On a robot's elbow, a servo motor stands out behind a gear case, where loose hoses and dropped tools can strike it. A guard is wanted for its open side and for the power plug on its top. Positions are x backwards and z upwards from the elbow's axis; "out" is measured from the case's flat side.

- The case's side can carry the guard. It ends at x = -131 and is flat from z = 114 to 369.
- Motor body: x = -130 to 20, z = 260 to 390, its side 2 mm inside the case's face. Brake and encoder run on to x = 107; their upper rear corner may stay open. The plug is at x = -10, 67 mm in; its lead runs inwards over the motor, up to z = 440.
- A stop block reaches up to z = 222 and its rubber buffer to x = -38, z = 230. Both stick out through the guard's plane, as does a round flange of 163 mm radius about the axis.
- A lug on the other arm sweeps past 9 mm out.
- Five M8 holes in the elbow's ring, 10 mm in, take stops that narrow the elbow's swing. They lie 187 mm from the axis, 40 to 100 degrees up from the rear. The stops stand out into the lug's path, 194 to 234 mm from the axis, and need that room free.
- Behind, keep within x = 250.
- 3,000 a year.

Two faces need cover, the side and the top, so one sheet with one bend is enough. It is S235, laser cut, bent and painted.

The guard can be held only at its front edge and stands free behind the case, so I use 5 mm sheet.

Three M6 screws in a column at x = -146 use the strip where guard and case overlap. The top's underside lies at z = 461.5, about 20 mm above the lead, and reaches 232 mm inwards over it. It ends at x = 10, just past the plug.

The lower edge runs straight at z = 245, 15 mm above the buffer, and still covers the motor, which begins at z = 260. The rear edge slants from the top down to meet it at x = 143.

The lower edge can't drop behind the buffer, because of the stops that narrow the elbow's swing. At z = 182 it would reach 52 mm into their room and hide some of their holes. At 245 it clears both the stops and the passing lug by 11 mm, as they reach 234 mm from the axis.

The part in CadQuery (millimetres):

```python
"""Motor guard. x and z are the brief's; y runs inwards, and the case's flat side lies at y = -112."""

import cadquery as cq

CLEARANCE = {4: 4.5, 5: 5.5, 6: 6.6, 8: 9, 10: 11, 12: 13.5, 16: 17.5}

CASE_NEAR = -112
GUARD_TOP, GUARD_T = 464, 5
GUARD_SIDE = [(-168, 245), (143, 245), (10, 440), (10, 470), (-168, 470)]  # clear of the lug and the elbow's stops, which reach 234 from the axis
GUARD_SCREWS = [(-146, 258), (-146, 295), (-146, 356)]

outer_y, inner_y = CASE_NEAR - GUARD_T, CASE_NEAR
outer_z, inner_z = GUARD_TOP + GUARD_T / 2, GUARD_TOP - GUARD_T / 2
x0, x1 = -168, 225

# Inner radius: 1.5 thicknesses
guard = (
    cq.Workplane("YZ", origin=(x0, 0, 0))
    .polyline([(outer_y, 120), (inner_y, 120), (inner_y, inner_z), (120, inner_z), (120, outer_z), (outer_y, outer_z)])
    .close()
    .extrude(x1 - x0)
    .edges("|X and >Z and <Y")
    .fillet(2.5 * GUARD_T)
    .edges(cq.selectors.NearestToPointSelector(((x0 + x1) / 2, inner_y, inner_z)))
    .fillet(1.5 * GUARD_T)
)

side = (
    cq.Workplane("XZ")
    .polyline(GUARD_SIDE)
    .close()
    .extrude(200, both=True)
    .edges("|Y and <Z")
    .fillet(8)
)

holes = (
    cq.Workplane("XZ", origin=(0, CASE_NEAR, 0))
    .pushPoints(GUARD_SCREWS)
    .circle(CLEARANCE[6] / 2)
    .extrude(GUARD_T)
)

result = guard.intersect(side).cut(holes)
```
